The top of a small roller pump has to steady four roller pins and keep the pump tube from climbing out. Heights are in mm from the plane of the rotor hub's top.
- Pins: 3 diameter, on an 18 radius at 90°, ending at 2.9 above the plane.
- Motor shaft: 6 diameter, ending 0.5 below the plane, with an M3 thread 8 deep. The hub's bore is 6.4 wide around the shaft's end.
- Rollers end 0.3 below the plane.
- The tube lies between 20.9 and 24.1 radius. Outside it stands a race about 4 thick, its top 0.9 below the plane. The race is part of a sprung arm, which rests on a stop in use and swings out to free the tube.
- Load: 17 N sideways from a pin; 10 rpm.
- It is taken off and refitted by hand with a screwdriver.
- Drops of methanol and water. Yearly need: 3,000.

A plain disc does both jobs if it is wide enough. At 58 mm diameter it covers the tube's lane and the whole race, so the tube has no way up. It is moulded in acetal, which can rub on roller ends and resists the liquids.

The disc is 4 mm thick. The pins enter blind holes 3.1 mm deep and 3.1 mm wide: 0.1 mm of play lets all four enter together, and the top stays closed. Half a roller's load on a pin hole is 17 / (3 × 2.9) = 2 MPa.

A 0.5 mm spigot in the middle reaches down to the shaft's end, so the M3 screw clamps the cap against steel. Its head sits in a recess 22 mm wide and 1 mm deep. The outer 5 mm of the top slopes down to a thinner rim.

The part in CadQuery (millimetres):

```python
"""Pump cap."""

from math import cos, radians, sin
import cadquery as cq


def polar(r, angle):
    return r * cos(radians(angle)), r * sin(radians(angle))


CLEAR = {3: 3.4, 4: 4.5}
SHAFT_D = 6
ROLLER_CIRCLE = 18
PIN_D = 3
ROLLERS = [polar(ROLLER_CIRCLE, 90 * n) for n in range(4)]
CAP_D = 58

cap = (
    cq.Workplane("XZ")
    .polyline([(0, 0), (CAP_D / 2, 0), (CAP_D / 2 - 0.1, 2.5), (CAP_D / 2 - 5, 4), (0, 4)])
    .close()
    .revolve(360, (0, 0, 0), (0, 1, 0))
)
recess = cq.Workplane("XY", origin=(0, 0, 4)).circle(22 / 2).extrude(-1)
boss = cq.Workplane("XY").circle(SHAFT_D / 2).extrude(-0.5)  # seats on the end of the shaft
pins = cq.Workplane("XY").pushPoints(ROLLERS).circle((PIN_D + 0.1) / 2).extrude(3.1)

result = (
    cap.cut(recess)
    .union(boss)
    .faces(">Z")
    .workplane(origin=(0, 0, 0))
    .hole(CLEAR[3])
    .cut(pins)
)
```
